A cable bundle, 23 mm thick, needs a firm hold behind the robot's elbow before it loops over to the wrist motors. Design its bracket.

Datum is the midpoint between two M8 threads, 60 mm apart vertically, on a pad 44 by 96 mm that faces left. The cable clamp has a foot of 72 by 28 mm, its long side across the arm, and two M6 screws 56 mm apart. It must face forward on a surface 380 mm behind and 222 mm below the datum, with its screws 80 and 136 mm inward of the pad's face.

Motors stand between: they come to 16 mm inward of the pad's face and end 245 mm behind the datum. Allow for a pull of 100 N in any direction. Indoor use, 300 a year.

The clamp's surface is square to the pad's, so one sheet with one bend does it: laser-cut from 6 mm S355, folded at an inside radius of 8 mm and painted.

The long leg lies flat on the pad and runs back outside the motors, which keeps the 16 mm gap to them. Its outline slopes down from the two M8 holes to the clamp's level. Past the motors' ends the sheet turns inward in a tab 70 mm wide and 137 mm long, which carries the clamp on its front face. The clamp's nuts stay reachable from behind.

The worst pull is sideways, where the sheet is thin. 100 N at 380 mm gives 38 N m; through the two 9 mm holes about 76 mm of width remain, so the bending stress is near 85 MPa. The clamp also sits 222 mm below the datum, so the same pull twists the sheet with 22 N m. That adds 24 MPa of shear, and the two together come to about 95 MPa. That is well inside S355.

CAD program (CadQuery, mm):

```python
"""Elbow bracket.

The origin lies in the plane of the pad's face, 15 mm ahead of the brief's datum and 222 mm below it; x runs rearward, y up and z left.
Only the planes of ELBOW_BRACKET_SEAT and ELBOW_BRACKET_AT are given in the elbow's own coordinates: x right, y ahead, z up.
"""

import math
import cadquery as cq

CLEAR = {3: 3.4, 4: 4.5, 5: 5.5, 6: 6.6, 8: 9, 10: 11, 12: 13.5, 16: 17.5, 20: 22, 24: 25}
CLAMP_PITCH = 56

THICK, RADIUS, WIDTH = 6, 8, 70
LEGS = (387, 137)

CLAMP_HOLES = [(-CLAMP_PITCH / 2, 0), (CLAMP_PITCH / 2, 0)]
ELBOW_BRACKET_SEAT = cq.Plane(origin=(-186, 15, 272), xDir=(0, 1, 0), normal=(-1, 0, 0))
ELBOW_BRACKET_AT = cq.Plane(origin=(-186, 30, 50), xDir=(0, -1, 0), normal=(-1, 0, 0))
# a third number gives a corner its own radius
ELBOW_BRACKET_SIDE = [(0, 176, 8), (130, 160, 40), (300, -35, 30), (387, -35, 0), (387, 35, 0), (375, 35, 5), (330, 190, 30), (150, 268, 40), (0, 268, 8)]
ELBOW_BRACKET_SCREWS = [ELBOW_BRACKET_AT.toLocalCoords(ELBOW_BRACKET_SEAT.toWorldCoords(p)) for p in [(0, -30), (0, 30)]]

# Side plate
side = cq.Workplane("XY").polyline([(x, y) for x, y, r in ELBOW_BRACKET_SIDE]).close().extrude(THICK)
for x, y, r in ELBOW_BRACKET_SIDE:
    if r:
        side = side.edges(cq.selectors.NearestToPointSelector((x, y, THICK / 2))).fillet(r)

# Square bend down and the second leg
bend_x, bend_z = LEGS[0], -RADIUS
inner, outer = RADIUS, RADIUS + THICK
end_z = bend_z - LEGS[1]
c = math.sqrt(0.5)
flange = (
    cq.Workplane("XZ")
    .moveTo(bend_x, 0)
    .threePointArc((bend_x + inner * c, bend_z + inner * c), (bend_x + inner, bend_z))
    .lineTo(bend_x + inner, end_z)
    .lineTo(bend_x + outer, end_z)
    .lineTo(bend_x + outer, bend_z)
    .threePointArc((bend_x + outer * c, bend_z + outer * c), (bend_x, THICK))
    .close()
    .extrude(WIDTH / 2, both=True)
)

screws = cq.Workplane("XY").pushPoints([(p.x, p.y) for p in ELBOW_BRACKET_SCREWS]).circle(CLEAR[8] / 2).extrude(THICK)
ELBOW_CLAMP = cq.Plane(origin=(bend_x + inner, 0, bend_z - 100), xDir=(0, 0, -1), normal=(1, 0, 0))
clamp = cq.Workplane(ELBOW_CLAMP).pushPoints(CLAMP_HOLES).circle(CLEAR[6] / 2).extrude(THICK)

result = side.union(flange).cut(screws).cut(clamp)
```
